Inside a robot joint, a thin cup gear must drive the inner ring of a crossed roller bearing and the flange beyond it. The part between them is yours.

Zero is the ring's outer face; the ring is 70 mm in the bore and runs to +13 mm. The aluminium flange enters to +2 mm, with a 0.5 mm liner bead behind it. It has holes for eight M4 × 16 screws, whose heads rest at −6 mm, and two 5 mm dowels, all on a 57 mm circle. The cup's 45 mm boss sits at +15 mm, with holes for eight M5 screws and two 5 mm dowels on a 35.5 mm circle; the screws reach 6 mm past it. A 25 mm hollow shaft centres the cup and carries cables through the middle.

Peak torque is 180 N m, reversing. Gear grease must not escape outward. Quantity: 1,500 a year.

Twenty screw and dowel holes share a disc 12.5 mm thick, and they carry 180 N m. At the cup's small circle that is 180/0.01775/8 = 1,270 N a screw, if the dowels take nothing. C45 steel gives strong short threads and firm dowel seats, and it expands like the bearing ring it sits in. The hub is turned, then drilled, tapped and reamed.

The 69.99 mm seat fills the ring from +2.5 mm. A 78 mm shoulder, 2 mm thick, bears on the ring's inner end, so the flange's screws clamp the ring between the two parts.

Every screw and dowel hole is blind: the deepest leaves 1.8 mm of steel, so grease cannot follow a thread. An O-ring in the seat closes the path along the bearing ring.

The dowels stand midway between screws on both circles. They are pressed in and back up the friction of the joint in a collision. The 25 H6 bore takes the hollow shaft, which lines up cup and hub.

The part in build123d (millimetres):

```python
"""Large output hub. The bearing ring's outer face lies at z = -58, and +z points to the cup."""

import math
from types import SimpleNamespace
from build123d import *

WRIST_CLOCKING = 60  # wrist 1 about the forearm: its collar is pinned so turned
PITCH = {2: 0.4, 2.5: 0.45, 3: 0.5, 4: 0.7, 5: 0.8, 6: 1}
SLIP = 0.04  # play of a pilot, taken off the shaft
SNUG = 0.01  # play of the pilots that centre gear, bearings and encoder rings
TIGHT = 0.02  # interference of a dowel or a bearing's ring
BREAK = 0.3  # broken edge
LEAD_IN = 0.5
RIM_SLANT = 25
CAP_OVERLAP = 4
CAP_SEAT, CAP_LAND = 0.5, 1.7  # the rim is milled so far under the cast barrel, and left bare, to centre the cap
CAP_GROOVE_WIDTH = 1.5
CAP_GROOVE_STEP = 1
GASKET_ROOM = 1.35
CLAMP_RING = 5
CLAMP_PILOT = 2
PORT_STEP = 1
HUB_PLACES = 8
CORD_GROOVE = 1.4
CORD_DEPTH = 0.78
PORT_CORD_DEPTH = 1.15
SEAL = 4
WEB = 4
FLANGE_PILOT = 2
SUPPORT_WIDTH = 4
PRELOAD_WASHER, FRICTION_WASHER, PRESSURE_PLATE, BRAKE_SPRING = 1.2, 0.5, 0.8, 1.5
BELL_LIP = 1
BELL_RECESS = 2.1
STAR = 1.5
LOCK_RING = 3.5
BACK_OFF = 0.7
STANDOFF = 6
BOARD = 1.6
BRAKE_PLATE = 6
PLATE_WEB = 2
SOLENOID_SUNK = 0.5  # its seat is spot-faced
READER_HEIGHT = 1
READER_GAP = 0.5
CODE_DISC, CODE_HUB, CODE_SHIFT = 1.2, 3.9, 0.6  # the output's encoder ring, and how far both rings can be shifted
LINER = 0.5
OUTSIDE = dict(
    name=("Large", "Small"),
    d=(116, 76),  # barrel and side port
    front=(-60, -40),  # the housing's face at the output
    port=(70, 48),  # the side port's face
    band=(10, 8),
    gap=(1.5, 2),  # dark seam between two joints
    blend=(28, 18),  # how far the blend of barrel and port reaches at the flanks
    lip=(34, 22.5),  # lower edge of the cap, on the axis
    crown=(53.5, 44.5), crown_slant=(14, 7),  # where the cap begins to round over
    top=(65, 60), top_slant=(9, 7), top_d=(93, 45), top_shift=(5, 0),  # the cap's flat
    tube_d=(102, 76),
    collar=(12.5, 1.5),  # from the port's face to the tube
)
INSIDE = dict(
    wall=(4, 3.5),
    cap_play=(0.25, 0.2), barb=(0.75, 0.55),  # a side: the skirt's play on its seat, and how far a barb reaches in under it
    barb_saw=(80, 63),
    tube_wall=(3, 2.5), sleeve_bore=(91, 66.5), tube_dowel_turn=(180, -90 - WRIST_CLOCKING / 2),
    spigot_d=(104, 67), spigot=(12, 10), spigot_bore=(81, 51),
    port_screw=((4, 12), (3, 8)), port_screw_at=(5.1, 4.1), port_thread=(7.8, 5), port_step_at=(7.9, 6.3), port_ring_at=(10.3, 8.3),
    roller=((70, 100, 13), (30, 55, 10)), roller_pitch=(84.2, 42.1), roller_d=(4.9, 3.8),  # crossed roller bearing
    clamp_screws=(12, 8), clamp_circle=(108, 65),
    land_d=(80, 38),  # under the output seal
    flange_screw=((4, 16), (3, 12)), flange_circle=(57, 23), flange_floor=(6, 5),
    flange_pocket=(67, 30), flange_hole=(24, 12), flange_web=(3.2, 2.6),
    hub_shoulder=(2, 2), hub_screws=(8, 6),
    hub_dowel=((5, 10), (3, 8)), flange_dowel_sunk=(5, 4.5), cup_dowel_sunk=(7.2, 5.8),  # two in each face: they back up the screws' friction in a collision
    gear=(25, 14), spline_d=(85, 50), spline=(10, 6), spline_pass=(93, 51),  # strain wave cup set; its maker bores boss and cam for the hollow shaft
    spline_screw=((4, 12), (3, 10)), spline_screws=(12, 6), spline_circle=(75, 44), head_room=(8, 6.5),
    cup=(21.8, 18.5), cup_bore=(61.3, 34), cup_wall=(0.5, 0.4), boss_d=(45, 26), boss=(3, 2.4),
    cup_screw=((5, 12), (3, 10)), cup_circle=(35.5, 19.5),
    cam=(9, 6), cam_recess=(2, 1.5), cam_screw=((3, 12), (2.5, 8)), cam_circle=(34, 19.5),
    hollow_d=(25, 12), hollow_bore=(22, 10), hollow_flange=(3, 2), support_d=(32, 18),  # bearings 6705 and 6701
    web_bore=(66, 37), carrier_d=(90, 54), carrier_wall=(6.9, 5.3), carrier_flange=(7, 6), dowel=((3, 10), (3, 8)),
    ball=((40, 52, 7), (25, 32, 4)), motor_seal_d=(50, 32), shaft_bore=(28, 14),  # bearings 6808 and 6705
    stator_d=(85, 50), stack=(15, 8),  # standard frames; the large one is stacked 2 longer to order
    winding=(5.5, 4), winding_rim=(2.2, 1.6), stator_bore=(63, 35), rotor_bore=(51, 26),
    bell_d=(101, 65), bell_screw=((3, 10), (2.5, 8)), bell_circle=(94, 57.5), bell_recess=(78, 52), tie_screw=((3, 50), (3, 35)),
    notch=(15, 10), notch_x=(45.5, 27.5), notch_r=(3, 2),  # cable ways past the motor
    lock_d=(50, 32), set_screw=((2, 3), (2, 2.5)), lug_root=(12, 8), lug_tip=(4, 3), keyway=(4, 3),
    pin_r=(35.5, 23.5), pin_d=(5, 4), solenoid=((19, 10.5), (13, 9)), solenoid_thread=((10, 1), (8, 0.75)), solenoid_seat_d=(20, 16),
    pin_spring=(1.5, 0.8), pin_pull=(3.2, 1.3),  # N: the spring, and the over-excited coil, warm, at full stroke
    code_bore=(38.5, 23.5),  # of the motor's encoder ring
    board_hole=(16, 9), board_notch_x=(43, 26),
    pole=(4.2, 2.5), socket=((10, 5), (6.5, 3.4)), plug_out=(4, 2.5), pin_hole=(1.7, 1.1),
    wire=(2.6, 1.7), lead=(2, 1.2), wire_bend=(9.5, 6), wire_x=(50, 30.8), wire_loop=(32, 19),
    motor_torque=(1.6, 0.25), motor_grams=((189, 178, 135), (40, 43, 33)),
    gear_torque=(67, 7.8), gear_grams=((210, 62, 126), (45, 18, 27)),
    rated=(108, 11), peak=(157, 28),  # the gear's largest mean torque, and its peak at start and stop
    roller_load=(27.7, 8.36), roller_grams=((200, 150), (71, 49)),
    waves=(6, 4), preload_force=(60, 30),
    brake_springs=(3, 2), brake_waves=(4, 3), brake_sheet=(0.3, 0.25), brake_free=(2.65, 2.25), brake_force=(60, 16),  # nested wave washers; height and N of each
    brake_slip=(1.8, 0.2),  # N m, on two faces at a friction of 0.22: the lock ring is set to it with a torque gauge, then locked
    pad=((0, -36, 44, 14), (0, -24, 26, 9)),  # thermal pad: x, y, length, width
)


def slanted(size):
    """A size, drawn out by the rim's slant."""
    return size / math.cos(math.radians(RIM_SLANT))


def joint_size(k):
    """One size of joint, with the stations that its parts stack up to along z."""
    j = SimpleNamespace(**{name: both[k] for name, both in {**OUTSIDE, **INSIDE}.items()})
    j.nose = j.front - CLAMP_RING
    j.seam = j.nose - j.gap  # the next link's face
    j.rim = j.lip + CAP_OVERLAP
    j.catch = j.rim - CAP_LAND
    j.cap_grooves = [j.catch - slanted(CAP_GROOVE_WIDTH / 2 + step) for step in (0, CAP_GROOVE_STEP)]
    j.ledge = j.rim + slanted(GASKET_ROOM)
    j.cap_seat_d = j.d - 2 * CAP_SEAT
    j.skirt_d, j.barb_d = j.cap_seat_d + 2 * j.cap_play, j.cap_seat_d - 2 * j.barb
    j.roller_0 = j.front + CLAMP_PILOT
    j.roller_1 = j.roller_0 + j.roller[2]
    j.flange_seat = j.roller_0 - j.flange_floor
    j.hub_0 = j.roller_0 + FLANGE_PILOT + LINER
    j.hub_1 = j.roller_1 + j.hub_shoulder
    j.boss_1 = j.hub_1 + j.boss
    j.hollow_0 = j.hub_1 - 4
    j.spline_0 = j.hub_1 + j.cup
    j.spline_1 = j.spline_0 + j.spline
    j.cam_1 = j.spline_1 - 0.8
    j.shaft_0 = j.cam_1 - j.cam_recess
    j.web_1 = j.spline_1 + WEB
    j.carrier_0 = j.spline_1 + 0.3
    j.front_ball = j.carrier_0 + SEAL + 1
    j.wall_1 = j.web_1 + j.carrier_wall
    j.stack_0 = j.wall_1 + 1 + j.winding
    j.rotor_0, j.rotor_1 = j.stack_0 - 2, j.stack_0 + j.stack + 2
    j.bell_0 = j.stack_0 + j.stack + j.winding + 1
    j.carrier_1 = j.bell_0 + 1.5
    j.rear_ball = j.rotor_1 + 0.5
    j.preload = j.rear_ball + j.ball[2]
    j.bell_lip = j.preload + PRELOAD_WASHER + BELL_LIP
    j.bell_1 = j.bell_lip + BELL_RECESS
    j.spacer_1 = j.bell_lip + 0.5
    j.star_0 = j.spacer_1 + PRESSURE_PLATE + FRICTION_WASHER
    j.spring_0 = j.star_0 + STAR + FRICTION_WASHER + PRESSURE_PLATE
    j.spring_seats = [j.spring_0 + n * j.brake_sheet for n in range(j.brake_springs)]
    j.spring_height = BRAKE_SPRING - (j.brake_springs - 1) * j.brake_sheet
    j.lock_0 = j.spring_0 + BRAKE_SPRING
    j.thread_0, j.thread_1 = j.lock_0 - 1, j.lock_0 + LOCK_RING + 0.3
    j.code_0 = j.lock_0 + LOCK_RING + BACK_OFF
    j.plate_0 = j.bell_1 + STANDOFF
    j.plate_1 = j.plate_0 + BRAKE_PLATE
    j.solenoid_0 = j.plate_1 - SOLENOID_SUNK
    j.board_0 = j.plate_0 + PLATE_WEB + STANDOFF
    j.board_1 = j.board_0 + BOARD
    j.code_1 = j.board_0 - READER_HEIGHT - READER_GAP
    j.shaft_1 = j.code_1 - CODE_DISC - CODE_SHIFT
    j.code_hub = j.code_1 - CODE_DISC - CODE_HUB
    j.output_key, j.motor_key = j.code_hub + 1.6, j.code_0 + 1.4
    j.support_0 = j.code_hub - CODE_SHIFT - SUPPORT_WIDTH
    j.code_d = j.code_bore - 0.5  # of the output's encoder ring
    j.inner_ring_d = j.ball[0] + 0.31 * (j.ball[1] - j.ball[0])  # what may touch a motor bearing's rings
    j.outer_ring_d = j.ball[1] - 0.31 * (j.ball[1] - j.ball[0])
    j.tube_seat = j.tube_d - 2 * j.tube_wall + 0.4
    j.port_seal_d = j.spigot_d - PORT_STEP
    j.port_groove_d = j.port_seal_d - SLIP - 2 * PORT_CORD_DEPTH
    return j


LARGE = joint_size(0)
DOWN = (Align.CENTER, Align.CENTER, Align.MAX)


def broken(corners):
    """A closed outline of (diameter, z) corners; a third number chamfers that corner."""
    points = []
    for k, (d, z, *size) in enumerate(corners):
        for other in (corners[k - 1], corners[(k + 1) % len(corners)]) if size else ():
            share = size[0] / math.hypot((other[0] - d) / 2, other[1] - z)
            points.append((d + (other[0] - d) * share, z + (other[1] - z) * share))
        points += [] if size else [(d, z)]
    return points


def half_section(outside, inside=None, radius=0, at=Location()):
    """The half section of a round piece, from its outside and its bore, both listed toward +z."""
    inside = inside or [(0, outside[0][1]), (0, outside[-1][1])]
    with BuildSketch(Plane(at * Plane.XZ.location)) as half:
        Polygon(*[(d / 2, z) for d, z in broken(outside + inside[::-1])], align=None)
        if radius:
            fillet([v for v in half.vertices() if outside[0][1] + 0.01 < v.Y < outside[-1][1] - 0.01], radius)
    return half.sketch


def cord_groove(d, z, width=CORD_GROOVE, depth=CORD_DEPTH):
    half, floor = width / 2, d - 2 * depth
    return [(d, z - half), (floor, z - half), (floor, z + half), (d, z + half)]


def circle_of(count, circle, z, start=0, up=True):
    """Places on a bolt circle; their z points out of the face."""
    return [Rot(0, 0, start + 360 * k / count) * Pos(circle / 2, 0, z) * Rot(0 if up else 180, 0, 0) for k in range(count)]


def pattern(spots, d, depth, through=True, tap=0, pitch=0, thread=0, ream=False, counterbore=None, countersink=0):
    return SimpleNamespace(**locals())


def tapped(spots, size, depth, through=True, pitch=0):
    pitch = pitch or PITCH[size]
    return pattern(spots, size - pitch, depth if through else depth + 3 * pitch, through, tap=size, pitch=pitch, thread=depth)


def drill(*patterns):
    """Cuts hole patterns out of the part that is being built."""
    for holes in (holes for holes in patterns if holes.spots):
        steps = [(holes.d, holes.depth), (holes.tap, holes.thread), holes.counterbore or (0, 0)]
        with Locations(*[spot * Pos(0, 0, 0.05) for spot in holes.spots]):
            for d, depth in steps[holes.thread == holes.depth:]:
                if d:
                    Cylinder(d / 2, depth + 0.05, align=DOWN, mode=Mode.SUBTRACT)
            if holes.countersink:
                Cone(0, holes.countersink / 2 + 0.05, holes.countersink / 2 + 0.05, align=DOWN, mode=Mode.SUBTRACT)


def hub_circle(j, circle, z, start, up):
    """Screws and two dowels: the dowels stand between the screws or, where there is no room, in the places of two."""
    places = circle_of(HUB_PLACES, circle, z, start, up)
    if j.hub_screws < HUB_PLACES:
        return [place for k, place in enumerate(places) if k % (HUB_PLACES // 2)], places[::HUB_PLACES // 2]
    return places, circle_of(2, circle, z, start + 180 / HUB_PLACES, up)


def flange_spots(j, z, up=False):
    return hub_circle(j, j.flange_circle, z, 180 / HUB_PLACES, up)[0]


def flange_dowel_spots(j, z, up=False):
    return hub_circle(j, j.flange_circle, z, 180 / HUB_PLACES, up)[1]


def cup_spots(j, z, up=True):
    return hub_circle(j, j.cup_circle, z, 0, up)[0]


def cup_dowel_spots(j, z):
    return hub_circle(j, j.cup_circle, z, 0, True)[1]


def hub_profile(j):
    seat = j.roller[0] - SNUG
    return ([(seat, j.hub_0, LEAD_IN), *cord_groove(seat, j.roller_1 - 4), (seat, j.roller_1), (j.roller[0] + 8, j.roller_1, BREAK), (j.roller[0] + 8, j.hub_1, BREAK)],
            [(j.hollow_d, j.hub_0, LEAD_IN), (j.hollow_d, j.hub_1, BREAK)])


def hub_holes(j):
    """Screws and dowels of the flange, then of the flexspline; all are blind, and keep the grease in."""
    flange, cup = j.flange_seat + j.flange_screw[1] - j.hub_0, j.cup_screw[1] - j.hollow_flange - j.boss
    return [tapped(flange_spots(j, j.hub_0), j.flange_screw[0], flange + 1.6 * PITCH[j.flange_screw[0]], through=False),
            pattern(flange_dowel_spots(j, j.hub_0), j.hub_dowel[0] - TIGHT, j.flange_dowel_sunk + 1, through=False, ream=True),
            tapped(cup_spots(j, j.hub_1), j.cup_screw[0], cup + 1.6 * PITCH[j.cup_screw[0]], through=False),
            pattern(cup_dowel_spots(j, j.hub_1), j.hub_dowel[0] - TIGHT, j.cup_dowel_sunk + 1, through=False, ream=True)]


j = LARGE

with BuildPart() as hub:
    revolve(half_section(*hub_profile(j)), Axis.Z)
    drill(*hub_holes(j))

result = hub.part
```
